Following pilots need to see the tail of the quadcopter ahead. We want a row of lamps standing upright across the rear of its main deck, on one circuit board.

Datum: deck surface, centreline. The deck is 1.6 mm thick and has two round-ended slots, 7.1 mm long across the craft and 2.1 mm wide, centred 8 mm left and right. Two cable ties, 2.5 mm wide, will hold the board down at 22.4 mm either side.

The battery slides in over the middle of the board at every change. It is 20 mm wide, guided between posts 23 mm apart, and its underside runs 4 mm above the deck. Propellers pass 13 mm above the deck further out. The motors limit the total length to 170 mm.

Supply is 11.1 V at about 0.1 A. The board feels only vibration and the odd knock from the pack. Annual quantity 3,000.

The battery's path splits the lamps into two groups, but one board means one supply lead and one piece to fit. So I keep a low bridge between two wings.

The board is 1.6 mm FR4, 120 mm long and 8 mm high, which stays 5 mm under the propellers. Over the middle 23 mm it drops to 3.5 mm, and the pack passes 0.5 mm above it. Each wing is 48.5 mm long, room for a string of lamps. The inside corners at the bridge have a 1 mm radius, because the thin section there would crack from a sharp one.

Two tabs, 5 mm wide and 1.5 mm deep, drop into the deck's slots and stop the board from sliding. They end inside the deck's thickness. Round reliefs of 0.6 mm radius beside them let the lower edge sit flat. The ties do the holding, so the board needs no screw holes.

The model, in build123d:

```python
"""Light board. It stands on y = 0 with its lamps toward +z."""

from build123d import *

BOARD_T = 1.6
CORNER_R = 1                        # inside corners that the router leaves
POST_D = 5
END_POST_Y = 14
BAR_L = 120
BAR_H = 8
BAR_TAB_Y = 8
BAR_TAB = 5
BAR_TAB_H = 1.5
BAR_GAP = 2 * END_POST_Y - POST_D
BRIDGE_H = 3.5

with BuildPart() as board:
    with BuildSketch() as outline:
        Rectangle(BAR_L, BAR_H, align=(Align.CENTER, Align.MIN))
        with Locations((0, BRIDGE_H)):
            Rectangle(BAR_GAP, BAR_H, align=(Align.CENTER, Align.MIN), mode=Mode.SUBTRACT)
        fillet(outline.vertices().group_by(Axis.Y)[1], CORNER_R)
        with GridLocations(2 * BAR_TAB_Y, 0, 2, 1):
            Rectangle(BAR_TAB, BAR_TAB_H, align=(Align.CENTER, Align.MAX))
            with GridLocations(BAR_TAB + 1.2, 0, 2, 1):
                Circle(0.6, mode=Mode.SUBTRACT)
    extrude(amount=BOARD_T)

result = board.part
```
